In a walking toy robot, each foot hangs on a leg lever. This second link keeps the sole parallel to the body.

Requirements, with sideways positions from the robot's middle plane:
- It joins two parallel 3 mm steel pins, 84 mm apart, the same distance as on the lever.
- The upper pin sticks out of a gear case whose side is at 10 mm, and ends at 34 mm.
- The lower pin is held between two lugs of the sole, at 20.8 and 45.2 mm. They must also keep the link in place sideways.
- The lever, 8.4 mm wide, runs ahead of it and comes as near as 11.7 mm between centre lines.
- Behind it, a screw tube of the leg comes within 3 mm of its centre line.
- It swings 6.9 degrees each way, about once a second, with grease only.
- Walking puts up to 4.4 N on it. A 70 N push on the sole at floor level, 21.6 mm under the ankle, gives 70 × 21.6 / 11.7 = 130 N, in tension or compression.
- 200,000 a year are needed, and one shape should serve both legs.

I mould it in nylon, which runs on greased steel without bushes and survives knocks. The bar is 4.8 mm wide and 7 mm deep, with a groove along its inner face that leaves walls of about 1.5 mm. That avoids a thick section that would sink and warp.

The lower hub is 24 mm long and fills the 24.4 mm between the lugs, so the link needs no clip. The upper hub reaches inward to 12 mm, close to the case. Both bores are 3.1 mm at a short waist near the bar and widen from there by 0.6 degrees, so that the core pins draw. Turned round, the same piece fits the other leg.

Tension is easy. In compression the bar buckles at about π² × 1,000 × 58 / 84² = 81 N when the nylon is moist, and at over 200 N when dry. The 130 N push is therefore missed in moist nylon, by 49 N. A wider bar is no cure: at 6 mm it would touch the leg's screw tube. Before the bar is made, its material must change to acetal, which also runs on greased steel and keeps a modulus of about 2,600 N/mm² when moist. The same shape then holds π² × 2,600 × 58 / 84² = 211 N.

CAD program (build123d, mm):

```python
"""Levelling bar."""

import math
from build123d import *

WALL = 1.6
DRAFT = 1.0
PIN_DRAFT = 0.9
BORE_DRAFT = 0.6
GEAR_PLAY = 0.1  # on diameter, in the greased bores of gears, hips and ankles
PIN_D = 3  # steel shaft and pivot pins
LEG = 84  # hip to ankle
FOOT_X = 33
HUB_END = 12
BLADE = (28.5, 31.5)
FORK = 12
BAR_W = 4.8
BAR_FACE = 24.5


def tan(degrees):
    return math.tan(math.radians(degrees))


def outline(points, z=0, inset=0):
    """A closed wire at height z through corners (x, y) or (x, y, radius), set in by inset."""
    area = sum(a[0] * b[1] - a[1] * b[0] for a, b in zip(points, [*points[1:], points[0]]))
    points = list(points if area > 0 else points[::-1])
    corners = []
    for a, b, c in zip([points[-1], *points], points, [*points[1:], points[0]]):
        p = Vector(b[0], b[1], z)
        u, v = (p - Vector(a[0], a[1], z)).normalized(), (Vector(c[0], c[1], z) - p).normalized()
        turn = math.atan2(u.cross(v).Z, u.dot(v))
        inward = Vector(0, 0, 1).cross(u + v).normalized()
        p += inward * inset / math.cos(turn / 2)
        r = math.copysign(max(b[2] - math.copysign(1, turn) * inset, 0.2), turn) if len(b) > 2 else 0
        corners.append((p - u * r * math.tan(turn / 2), p + inward * r * (1 / math.cos(turn / 2) - 1), p + v * r * math.tan(turn / 2)))
    edges = []
    for (a, m, b), (c, _, _) in zip(corners, [*corners[1:], corners[0]]):
        edges += [Edge.make_line(b, c)] if a == b else [Edge.make_three_point_arc(a, m, b), Edge.make_line(b, c)]
    return Wire(edges)


def prism(points, z0, z1, draft=DRAFT, inset=0):
    """An outline drawn from z0 to z1; it narrows on its way by the draft (and widens by a negative one)."""
    return Solid.make_loft([outline(points, z0, inset), outline(points, z1, inset + tan(draft) * abs(z1 - z0))], ruled=True)


def oblong(x0, x1, y0, y1, r=0):
    return [(x, y, r) if r else (x, y) for x, y in ((x0, y0), (x1, y0), (x1, y1), (x0, y1))]


def turned(profile, at=(0, 0), way="z"):
    """A profile of (radius, height) revolved about an axis along z through at, or about x or y."""
    axis = Axis.Z if way == "z" else Axis.X if way == "x" else Axis.Y
    spot = {"z": lambda r, h: (r, 0, h), "x": lambda r, h: (h, r, 0), "y": lambda r, h: (r, h, 0)}[way]
    return Solid.revolve(Face(Wire.make_polygon([spot(r, h) for r, h in profile])), 360, axis).moved(Pos(*at))


def peg(d, z0, z1, at=(0, 0), draft=PIN_DRAFT):
    """A round post or core pin, d across at z0; it narrows towards z1 by the draft (and widens by a negative one)."""
    return turned([(0, z0), (d / 2, z0), (d / 2 - tan(draft) * abs(z1 - z0), z1), (0, z1)], at)


def rib(x0, x1, y0, y1, tip, root):
    """A rib, or the blade of steel that leaves a slot: of that size at its tip, and thicker towards its root."""
    return prism(oblong(x0, x1, y0, y1), tip, root, -DRAFT)


def flared(d, start, waist, end, at=(0, 0)):
    """The cutter of a long bore along z: d across over its waist (from, to), and wider by its draft towards start and end."""
    rim = [(d / 2 + tan(BORE_DRAFT) * (waist[0] - start), start), (d / 2, waist[0]), (d / 2, waist[1]), (d / 2 + tan(BORE_DRAFT) * (end - waist[1]), end)]
    return turned([(0, start), *dict.fromkeys(rim), (0, end)], at)


def ankle_hub(d, at):
    z0, z1, r, slope = FOOT_X - FORK, FOOT_X + FORK, d / 2, tan(PIN_DRAFT)
    return turned([(0, z0), (r - slope * (BLADE[0] - z0), z0), (r, BLADE[0]), (r, BLADE[1]), (r - slope * (z1 - BLADE[1]), z1), (0, z1)], at)


def pivot_bores():
    d, waist = PIN_D + GEAR_PLAY, (BLADE[0] + 0.7, BLADE[1] - 0.5)
    hip = [flared(d, HUB_END, (BLADE[0] - 1, BLADE[1]), BLADE[1]), peg(d + 1.2, HUB_END, HUB_END + 0.6, draft=45)]
    return [*hip, flared(d, FOOT_X - FORK, waist, FOOT_X + FORK, (0, -LEG)), *(peg(d + 0.9, FOOT_X + way * FORK, FOOT_X + way * (FORK - 0.45), (0, -LEG), 45) for way in (1, -1))]


with BuildPart() as bar:
    add([prism(oblong(-BAR_W / 2, BAR_W / 2, -LEG, 0), BLADE[1], BAR_FACE), ankle_hub(6, (0, -LEG))])
    add(rib(-0.8, 0.8, 4.5 - LEG, -4.5, BLADE[1] - WALL, BAR_FACE - 1), mode=Mode.SUBTRACT)
    add(turned([(0, HUB_END), (2.8, HUB_END), (3, BLADE[1] - 0.8), (3, BLADE[1]), (0, BLADE[1])]))
    add(pivot_bores(), mode=Mode.SUBTRACT)

result = bar.part
```
